A show robot's battery stands in a sheet-metal box on its base, and crews take it out from behind. The lid closes that opening.

Datum: the box's front face, bottom edge and centre line.

- The box is 290 mm wide and 200 high outside. Its walls are 2 mm thick and end 90 mm behind the front face.
- The side walls run only from height 4.5 to 195.5, and have M4 threads 78 mm behind the front face at heights 40 and 160.
- Air slots in the side walls reach back to 60 mm and must stay open.
- The battery fills the box to 72 mm, is held by its own screws and has a grip on its rear face.
- One person removes the lid with a hex key, with no access from above or below.
- Kicks and transport knocks; dry halls.
- 20 a year.

The threads are in the side walls, so the lid is a shallow U: a flat back with one lip folded forward on each side. It is laser-cut from 2 mm DC01 and takes two bends, with no welding and no tool of its own at 20 a year. Powder coat protects it.

The lips are 290 mm apart inside, to lie on the box's sides. They end 70.5 mm behind the front face, past the threads by 7.5 mm and still 10 mm clear of the air slots. Each has two 4.5 mm holes, so four M4 screws, all driven from the side, release the lid.

The back's inner face stands 2.5 mm behind the box's edges, which keeps the 2 mm bend radius off them. It also leaves about 20 mm for the hand grip and leads behind the battery. The lid is 191 mm high, like the side walls.

The part in CadQuery (millimetres):

```python
"""Battery lid."""

import cadquery as cq

CLEAR = {3: 3.4, 4: 4.5, 5: 5.5, 6: 6.6, 8: 9}

BOX_W, BOX_D, BOX_H, BOX_T = 290, 90, 200, 2
LID_LIP, LID_SCREW_Y, LID_SCREW_Z = 20, 78, (40, 160)
BOX_GAP = 2 * BOX_T + 0.5  # each wall stops short of its neighbour's bend


def channel(plane, width, legs, t):
    """The section of a bent U: its back lies on y = 0, its legs rise to y = legs; the inside radius is one thickness."""
    x = width / 2
    return (
        cq.Workplane(plane)
        .moveTo(-x, legs)
        .lineTo(-x, 2 * t)
        .tangentArcPoint((2 * t, -2 * t))
        .lineTo(x - 2 * t, 0)
        .tangentArcPoint((2 * t, 2 * t))
        .lineTo(x, legs)
        .lineTo(x - t, legs)
        .lineTo(x - t, 2 * t)
        .tangentArcPoint((-t, -t))
        .lineTo(-x + 2 * t, t)
        .tangentArcPoint((-t, t))
        .lineTo(-x + t, legs)
        .close()
    )


LID_BACK = BOX_D + 2 * BOX_T + 0.5


def make_battery_lid():
    plane = cq.Plane(origin=(0, LID_BACK, BOX_GAP), xDir=(-1, 0, 0), normal=(0, 0, 1))
    lid = channel(plane, BOX_W + 2 * BOX_T, LID_LIP + 2 * BOX_T, BOX_T).extrude(BOX_H - 2 * BOX_GAP)
    screws = (
        cq.Workplane("YZ")
        .pushPoints([(LID_SCREW_Y, z) for z in LID_SCREW_Z])
        .circle(CLEAR[4] / 2)
        .extrude(BOX_W, both=True)
    )
    return lid.cut(screws)


result = make_battery_lid()
```
